Design the seat that holds one end of a hitch's base rail on the end of a support beam.

- The rail is a 63.5 mm square tube with 9.5 mm corner radii, powder coated. It drops in from above and must lie flat on the seat's floor, the datum for heights.
- Two 15.9 mm pins cross seat and rail 27 mm up, 114.3 mm apart along the rail.
- A 12.7 mm hitch pin in a 13.5 mm hole crosses the rail 50 mm up, above the seat, and must stay free.
- The beam's end, 63.5 mm wide, butts against the seat's inboard side. Two gusset toes, each 22.2 mm wide and 11.5 mm deep, support the floor from below.
- Emergency stop: 23.4 kN down, and 13.9 kN outward at the top of the rail.
- The truck's bed is 23 mm below the floor. Rain and road salt.
- 8,000 are needed a year.

A U bent from one plate gives floor and cheeks without a weld in the corners, where the load bends it. It is laser cut from 9.5 mm S355MC, bent twice, then drilled through both cheeks so that the pin holes line up.

At the inboard bend the stop brings 23.4 kN × 22.5 mm + 13.9 kN × 68.3 mm = 1.48 kN·m. The bare floor would fold at 1.28 kN·m. With the toes welded under it the stress is about 340 MPa, in the toes, against their yield of 345, a thin margin that needs a test.

The inside is 65 mm wide, which leaves 1.5 mm for tube tolerance, bends and coats. The 10 mm bend radius lets the rail's corners reach the floor; the cold-forming grade is chosen for so tight a bend.

The cheeks stop at 42.5 mm, just under the hitch pin's hole. The floor is 158.75 mm long, which leaves 13.9 mm of metal beyond each 16.7 mm pin hole. A small jig hole sits low in the middle.

The part in OpenSCAD (millimetres):

```openscad
// Saddle.

$fn = 96;

INCH = 25.4;
TUBE = 2.5 * INCH;
PLATE = 3 / 8 * INCH;
BEND_R = 10;
SADDLE_L = 6.25 * INCH;
CHEEK_H = 42.5;
CHEEK_R = 9.5;
SADDLE_IN = TUBE + 1.5; // room for the tube's tolerance, the bends and two coats
SADDLE_W = SADDLE_IN + 2 * PLATE;
PIN_PITCH = 4.5 * INCH;
PIN_Z = 27;
PIN_HOLE = 21 / 32 * INCH;
JIG_HOLE = 8;
JIG_HOLE_Z = 17.5;
eps = 0.01;

module trough(width, bottom, top, r) {
    hull() {
        for (side = [-1, 1])
            translate([side * (width / 2 - r), bottom + r])
                circle(r);
        translate([-width / 2, bottom + r])
            square([width, top - bottom - r]);
    }
}

module channel() {
    rotate([90, 0, 90])
        linear_extrude(SADDLE_L + 2 * eps, center = true)
            difference() {
                trough(SADDLE_W, -PLATE, CHEEK_H + eps, BEND_R + PLATE);
                trough(SADDLE_IN, 0, 2 * CHEEK_H, BEND_R);
            }
}

module side_outline() {
    hull() {
        for (end = [-1, 1])
            translate([end * (SADDLE_L / 2 - CHEEK_R), CHEEK_H - CHEEK_R])
                circle(CHEEK_R);
        translate([-SADDLE_L / 2, -PLATE - eps])
            square([SADDLE_L, PLATE]);
    }
}

module holes() {
    for (x = [-PIN_PITCH / 2, PIN_PITCH / 2])
        translate([x, PIN_Z])
            circle(d = PIN_HOLE);
    translate([0, JIG_HOLE_Z])
        circle(d = JIG_HOLE);
}

module saddle() {
    intersection() {
        channel();
        rotate([90, 0, 0])
            linear_extrude(SADDLE_W + 2 * eps, center = true)
                difference() {
                    side_outline();
                    holes();
                }
    }
}

saddle();
```
